A generator set hangs from one crane hook by a frame with two posts. At the bottom of each post, a foot passes the pull to the skid.
- The post is a channel of 5 mm steel, 180 mm wide and 60 mm deep, open toward the inside of the set. Its inner bend radius is 5 mm, and it can be welded to on three sides.
- Datum: the post's centre line and outer face.
- The skid's flat top lies under the post. Beneath it are three M12 threads, 36 mm in from the outer face, at -60, 0 and +60 mm.
- Rated load: 100 kN on the hook, thus 50 kN upward on each post.
- The foot stays within the post's outline, as wall panels stand on both sides.
- The bolts are tightened from inside the set.
- Outdoors; 400 a year.

Bending decides this part. The bolts hold it down 36 mm from the post's outer face, while the post pulls up at its walls.

Each bolt takes 50 / 3 = 16.7 kN. I treat the middle 60 mm as a cantilever from the post's back wall, with a lever of 36 - 5 = 31 mm. That gives 16,700 x 31 = 518,000 N mm. At 20 mm thick the section modulus is 60 x 20² / 6 = 4,000 mm³ and the stress 129 N/mm², against a yield of about 225 for S235. At 12 mm it would be 360, and the foot would bend.

So it is a 20 mm plate, 170 x 55 mm, laser cut and drilled. It fills the channel and is welded to its three walls. Two corners are rounded to 5 mm to seat in the post's bends.

The holes are 13.5 mm. An M12 head leaves about 20 mm to the back wall, enough for a socket. Post and foot are powder coated after welding.

The part in build123d (millimetres):

```python
"""Post foot."""

from build123d import *

PLATE = 5
CLEAR = {3: 3.4, 4: 4.5, 5: 5.5, 6: 6.6, 8: 9, 10: 11, 12: 13.5, 16: 17.5, 20: 22}
UP = (0, 0, 1)
AFT = (1, 0, 0)
FAR = (0, 1, 0)
WALL = 60
POST_W = 180
POST_FOOT = 20
POST_BOLT_X = (-60, 0, 60)
POST_BOLT_LINE = 36
CUT = Mode.SUBTRACT


def outline(*corners):
    """A polygon; a third number rounds that corner."""
    with BuildSketch() as sketch:
        turn = sum(a[0] * b[1] - a[1] * b[0] for a, b in zip(corners, corners[1:] + corners[:1]))
        Polygon(*[c[:2] for c in corners][::1 if turn > 0 else -1], align=None)
        for radius in sorted({c[2] for c in corners if len(c) > 2}):
            spots = [Vector(c[:2]) for c in corners if c[2:] == (radius,)]
            fillet([v for v in sketch.vertices() if any((Vector(v) - s).length < 1e-4 for s in spots)], radius)
    return sketch.sketch


def rounds(centres, diameter, bore=0):
    with BuildSketch() as sketch:
        with Locations(*centres):
            Circle(diameter / 2)
            if bore:
                Circle(bore / 2, mode=CUT)
    return sketch.sketch


def prism(axis, sketch, start, end, mode=Mode.ADD):
    plane, way = {"X": (Plane.YZ.offset(start), AFT), "Y": (Plane.XZ.offset(-start), FAR), "Z": (Plane.XY.offset(start), UP)}[axis]
    return extrude(plane * sketch, amount=end - start, dir=way, mode=mode)


def holes(axis, centres, diameter, start, end):
    prism(axis, rounds(centres, diameter), start, end, CUT)


half = POST_W / 2 - PLATE
with BuildPart() as part:
    prism("Z", outline((-half, PLATE, PLATE), (half, PLATE, PLATE), (half, WALL), (-half, WALL)), 0, POST_FOOT)
    holes("Z", [(x, POST_BOLT_LINE) for x in POST_BOLT_X], CLEAR[12], 0, POST_FOOT)

result = part.part
```
